Customers bolt their tools to this part, the end of a 5 kg robot arm. The datum is the tool face; depths run into the arm, and angles are counted anticlockwise seen from the arm.

Tool side: ISO 9409-1-50-4-M6, its 6 mm dowel at 0°.

Arm side, at depth 17.5: an Ø88 aluminium collar with a 58 bore, M3 threads on Ø77 at 20°, 80°, 140°, 200°, 260° and 340°, a 3 mm dowel hole at 170°, and an O-ring near Ø64.5 that needs a flat face.

Inside, a round circuit board, Ø52 × 1.6, lies at depth 16 on three M2.5 screws at radius 22 (30°, 150°, 270°). Its back needs 1.5 mm of air within radius 18.

Allow 98 N from the tool and 36 N m about the axis. The outside is wiped down and splashed, and needs a visible zero mark. 1,000 a year.

The standard fixes the tool side: a Ø63 boss, a Ø31.5 recess 6.2 mm deep, and four M6 threads on Ø50. I turn it all from 6061 bar, which is light and takes M6 threads with 9 mm of depth; a casting would need every one of these faces machined anyway.

The threads' drilled holes end about 4 mm short of the board's well, so no hole lets splashes in. The well is Ø53, with a further 2 mm pocket under the board for the air it needs.

A 2 mm high pilot, Ø57.95, centres the part in the collar. Six M3 screws sit in counterbores 4 mm deep, outside the O-ring, so their holes need no seal. At 36 N m each carries 36 / (6 × 0.0385) = 156 N, and the dowel fixes the angle. The rim has a shallow groove, with a 2 mm dimple in it as the zero mark.

CAD program (build123d, mm):

```python
"""Tool flange. Z points into the arm, and the tool face lies at z = -104, so a depth is z + 104.
Of the joint's sizes below, only the opening is used: it is the collar's bore."""

from dataclasses import dataclass
from functools import cache
from math import copysign, cos, dist, radians, sin, tan
from build123d import *

TOOL_FACE = 104
SLIP = 0.05
LEAD_IN, EDGE = 0.5, 0.3
PITCH = {2: 0.4, 2.5: 0.45, 3: 0.5, 4: 0.7, 6: 1, 8: 1}  # M8 is the fine thread
CLEAR = {2: 2.4, 2.5: 2.9, 3: 3.4, 4: 4.5, 8: 9}
MARK_D = 2
DOWEL = 3
DOWEL_DEPTH = 4


@dataclass(frozen=True)
class ThinBearing:
    """It carries the cable tube's rear end, and the output's encoder ring, in the brake hub."""
    journal: float
    bearing_d: float
    bearing_w: float = 4

    race_d = property(lambda b: (b.journal + b.bearing_d) / 2)


@dataclass(frozen=True)
class Rear:
    """Bearings, brake, encoders and drive board."""
    name: str
    journal: float
    bearing_d: float
    bearing_w: float
    race_d: float  # where the bearing's rings part
    bore: float  # of the rotor shaft
    tube_d: float
    tube_bearing: ThinBearing
    hub_d: float  # of the brake hub, inside the brake
    seal_d: float
    seal_w: float
    nose: float  # the shaft's two ends: the brake's hub sits on one; the wave generator and the output hub's seal on the other
    nose_seal_d: float
    nose_seal_w: float
    retainer_r: float
    brake_d: float
    brake_w: float
    brake_r: float
    brake_screw: float
    brake_screw_length: float
    board_d: float
    post_r: float
    post_screw: float
    post_length: float
    output_track: float  # each encoder chip stands between its ring's master track and its nonius track
    motor_track: float
    lead_r: float  # the motor's wires leave the housing here
    socket_r: float
    motor_plug_angle: float
    motor_wire: float  # diameters of its wires
    power_d: float

    bearing_seat = property(lambda r: round(1.0005 * r.journal, 3))  # k5
    ring_seat = property(lambda r: r.tube_d + 0.6)  # the bore of the output's encoder ring
    motor_ring_seat = property(lambda r: r.tube_bearing.bearing_d + 3)
    brake_gap = property(lambda r: r.post_length - READ_GAP - r.brake_w)  # from the encoders' tracks to the brake
    stud = property(lambda r: 2 * r.post_screw)
    wire_pitch = property(lambda r: r.motor_wire + 0.3)


LITTLE = Rear("small", journal=17, bearing_d=26, bearing_w=5, race_d=20.1, bore=14, tube_d=13, tube_bearing=ThinBearing(15, 21), hub_d=21.6,
              seal_d=25, seal_w=4, nose=16, nose_seal_d=22, nose_seal_w=3, retainer_r=17.5,
              brake_d=42, brake_w=13, brake_r=18.5, brake_screw=2, brake_screw_length=16, board_d=56, post_r=24.5, post_screw=2.5, post_length=25,
              output_track=11.2, motor_track=18.4, lead_r=20, socket_r=23.6, motor_plug_angle=310, motor_wire=1.3, power_d=2)


@dataclass(frozen=True)
class Size:
    """One size of joint. Its own Z, unlike this part's, runs toward the output, from the link's shoulder that the motor housing sits on."""
    name: str
    rear: Rear
    d: float  # over the gear
    circle: float  # the screws in the gear's flange, and in the rim of the torque ring
    screw: float
    count: int
    spline_d: float
    spline_circle: float
    flex_d: float
    track_d: float  # the crossed rollers run here
    flange: float
    hat: float
    ring_w: float
    spline_w: float
    hub_w: float
    sensor_w: float
    slot_r: float
    rib_t: float  # the torque ring's ribs, and its shear webs
    web_t: float
    housing_d: float
    opening: float  # in the link's shoulder
    shoulder_w: float
    seam_seal_d: float  # the rebate for it in the link's mouth
    stator_d: float
    stator_bore: float
    stator_w: float
    gear_screw: float  # lengths
    output_screw: float
    link_screw: float
    watts: int
    rated: int  # N m at the joint, continuous: the gear limits it
    peak: int  # the gear's repeated peak; the motor gives it at about twice its rated current
    brake: str
    brake_torque: float  # N m at the motor: through the gear it stays under the peak, and is about twice what gravity asks
    gear_grams: tuple  # flexspline, circular spline, wave generator, outer ring, inner ring
    motor_grams: int

    hat_z = property(lambda s: 2 * s.flange)
    ring_z = property(lambda s: s.hat_z + s.hat)
    ring_top = property(lambda s: s.ring_z + s.ring_w)
    spline_z = property(lambda s: s.ring_top + 1)
    hub_z = property(lambda s: s.spline_z + s.spline_w)
    sensor_z = property(lambda s: s.hub_z + s.hub_w)
    face_z = property(lambda s: s.sensor_z + s.sensor_w)
    hub_foot = property(lambda s: s.hub_z - SPIGOT + 0.2)
    nose_top = property(lambda s: s.hub_foot + s.rear.nose_seal_w)
    tube_top = property(lambda s: s.face_z - 1)
    wave_top = property(lambda s: s.hub_z - SPIGOT - 0.5)
    wave_z = property(lambda s: s.wave_top - s.spline_w + 1)
    stack_top = property(lambda s: STATOR_TOP - END_TURN)
    stack_z = property(lambda s: STATOR_TOP - s.stator_w + END_TURN)
    wall_z = property(lambda s: STATOR_TOP - s.stator_w - 1.5)
    spring_z = property(lambda s: s.wall_z - s.rear.bearing_w - SPRING)
    back_z = property(lambda s: s.spring_z - 1.5)
    brake_z = property(lambda s: s.back_z - s.rear.brake_w)
    board_z = property(lambda s: s.back_z - s.rear.post_length)
    track_z = property(lambda s: s.board_z + READ_GAP)
    tube_foot = property(lambda s: s.track_z + SLEEVE_STEP + 0.5)
    web_top = property(lambda s: s.face_z - (s.sensor_w - s.web_t) / 2)
    sensor_d = property(lambda s: s.d + 1)
    sensor_bore = property(lambda s: s.spline_circle - 9)
    rotor_seat = property(lambda s: s.rear.journal + 2.5)


SPIGOT = 1.5
STATOR_TOP = -3.5
END_TURN = 4
SPRING = 1.5
READ_GAP = 1.3
SLEEVE_STEP = 3.3
SMALL = Size("14", LITTLE, d=70, circle=64, screw=3, count=8, spline_d=50, spline_circle=44, flex_d=35.5, track_d=52,
             flange=2.5, hat=2.5, ring_w=12, spline_w=6.5, hub_w=3, sensor_w=6, slot_r=27, rib_t=0.8, web_t=0.4, housing_d=56, opening=58, shoulder_w=7, seam_seal_d=78,
             stator_d=50, stator_bore=29, stator_w=20, gear_screw=25, output_screw=20, link_screw=12, watts=100, rated=14, peak=36,
             brake="small", brake_torque=0.3, gear_grams=(45, 44, 28, 135, 100), motor_grams=170)


def polar(r, angle, z=0.0):
    return Vector(r * cos(radians(angle)), r * sin(radians(angle)), z)


def chamfered(corners):
    """A section's corners (r, z); a third number breaks that corner."""
    points = []
    for before, (r, z, *size), after in zip(corners[-1:] + corners[:-1], corners, corners[1:] + corners[:1]):
        steps = [(size[0] / dist((r, z), p[:2]), p) for p in (before, after)] if size else [(0, before)]
        points += [(round(r + (p[0] - r) * t, 4), round(z + (p[1] - z) * t, 4)) for t, p in steps]
    return points


def turn(corners, at=Plane.XY, mode=Mode.ADD):
    """Revolves a section about the plane's Z."""
    with BuildSketch(Plane(at.origin, at.x_dir, -at.y_dir)) as section:
        with BuildLine():
            Polyline(chamfered(corners), close=True)
        make_face()
    revolve(section.sketch, Axis(at.origin, at.z_dir), mode=mode)


@dataclass(frozen=True)
class Bore:
    """A drilled hole. kind: plain or ream go through; tap is tapped through; blind, blind tap and blind ream end in the drill's point."""
    mouth: Vector
    way: Vector
    d: float
    depth: float
    kind: str = "plain"
    sink: float = 0  # across a countersink or counterbore
    sunk: float = 0  # the counterbore's depth

    drill_d = property(lambda h: round(h.d - PITCH[h.d], 2) if "tap" in h.kind else round(h.d - 0.1, 2) if "ream" in h.kind else h.d)
    drilled = property(lambda h: h.depth + 2 * PITCH[h.d] if h.kind == "blind tap" else h.depth + 1 if h.kind == "blind ream" else h.depth)

    def cutter(self):
        r, core, top = self.d / 2, (self.drill_d if "tap" in self.kind else self.d) / 2, self.sink / 2
        start = [(top, -1), (top, self.sunk), (r, self.sunk or top - r)] if self.sink else [(r, -0.5)]
        end = [*[(core, self.depth)] * (core < r), (core, self.drilled), (0, self.drilled + core * tan(radians(31 if self.kind == "blind" else 20)))] if "blind" in self.kind else [(0, self.depth)]
        outline = Wire.make_polygon([(a, 0, b) for a, b in [(0, start[0][1]), *start, (r, self.depth), *end]])
        return Plane(self.mouth, z_dir=self.way) * Solid.revolve(Face(outline), 360, Axis.Z)


def drill(holes):
    add([hole.cutter() for hole in holes], mode=Mode.SUBTRACT)


def circle_of(r, angles, d, z, depth, kind="plain", at=Plane.XY, **head):
    """Holes on a circle, from z against the plane's Z, or along it if the depth is negative."""
    return [Bore(at.from_local_coords(polar(r, a, z)), at.z_dir * -copysign(1, depth), d, abs(depth), kind, **head) for a in angles]


MARK_DEPTH = 0.8


def zero_mark(at, inward):
    return Bore(Vector(at), inward, MARK_D, MARK_DEPTH, "blind")


COLLAR_D, COLLAR_END, FLANGE_END, GROOVE_Z, GROOVE_W, GROOVE_DEPTH = 88, -86.5, -97, -91.5, 1, 0.5
BOSS_D, RECESS_D, RECESS_DEPTH, TOOL_CIRCLE, TOOL_SCREW, TOOL_THREAD, TOOL_DOWEL = 63, 31.5, 6.2, 50, 6, 8, 6  # ISO 9409-1-50-4-M6
FLANGE_CIRCLE = 77
FLANGE_ANGLES = (20, 80, 140, 200, 260, 340)
FLANGE_SCREW = 3
FLANGE_SUNK = 4
FLANGE_DOWEL_ANGLE = 170  # a dowel clocks the flange on the collar
FLANGE_MARK_ANGLE = 27
PILOT_TOP, TOOL_BOARD_Z, TOOL_BOARD_D, TOOL_BOARD_R, TOOL_BOARD_SCREW, TOOL_BOARD_ANGLES = COLLAR_END + 2, COLLAR_END - 1.5, 52, 22, 2.5, (30, 150, 270)


def tool_flange_section(groove=True):
    r, pilot, well, pocket = COLLAR_D / 2, (SMALL.opening - SLIP) / 2, TOOL_BOARD_D / 2 + 0.5, TOOL_BOARD_R - 3.5
    line = [(r - depth, GROOVE_Z + side * GROOVE_W / 2) for depth, side in ((0, -1), (GROOVE_DEPTH, -1), (GROOVE_DEPTH, 1), (0, 1))] if groove else []
    return [(0, RECESS_DEPTH - TOOL_FACE), (RECESS_D / 2, RECESS_DEPTH - TOOL_FACE), (RECESS_D / 2, -TOOL_FACE, LEAD_IN), (BOSS_D / 2, -TOOL_FACE, 1), (BOSS_D / 2, FLANGE_END),
            (r, FLANGE_END, 1), *line, (r, COLLAR_END, LEAD_IN), (pilot, COLLAR_END), (pilot, PILOT_TOP, LEAD_IN), (well, PILOT_TOP, EDGE), (well, TOOL_BOARD_Z),
            (pocket, TOOL_BOARD_Z), (pocket, TOOL_BOARD_Z - 2), (0, TOOL_BOARD_Z - 2)]


def tool_flange_holes():
    """From the tool's side, from inside, and the zero mark in the rim."""
    return (circle_of(TOOL_CIRCLE / 2, (45, 135, 225, 315), TOOL_SCREW, -TOOL_FACE, -TOOL_THREAD - 1, "blind tap") + circle_of(TOOL_CIRCLE / 2, [0], TOOL_DOWEL, -TOOL_FACE, -RECESS_DEPTH, "blind ream")
            + circle_of(FLANGE_CIRCLE / 2, FLANGE_ANGLES, CLEAR[FLANGE_SCREW], FLANGE_END, FLANGE_END - COLLAR_END, sink=6, sunk=FLANGE_SUNK),
            circle_of(TOOL_BOARD_R, TOOL_BOARD_ANGLES, TOOL_BOARD_SCREW, TOOL_BOARD_Z, 5.5, "blind tap") + circle_of(FLANGE_CIRCLE / 2, [FLANGE_DOWEL_ANGLE], DOWEL, COLLAR_END, DOWEL_DEPTH + 0.5, "blind ream"),
            [zero_mark(polar(COLLAR_D / 2, FLANGE_MARK_ANGLE, GROOVE_Z), -polar(1, FLANGE_MARK_ANGLE))])


@cache
def make_tool_flange():
    with BuildPart() as flange:
        turn(tool_flange_section())
        drill(sum(tool_flange_holes(), []))
    return flange.part


result = make_tool_flange()
```
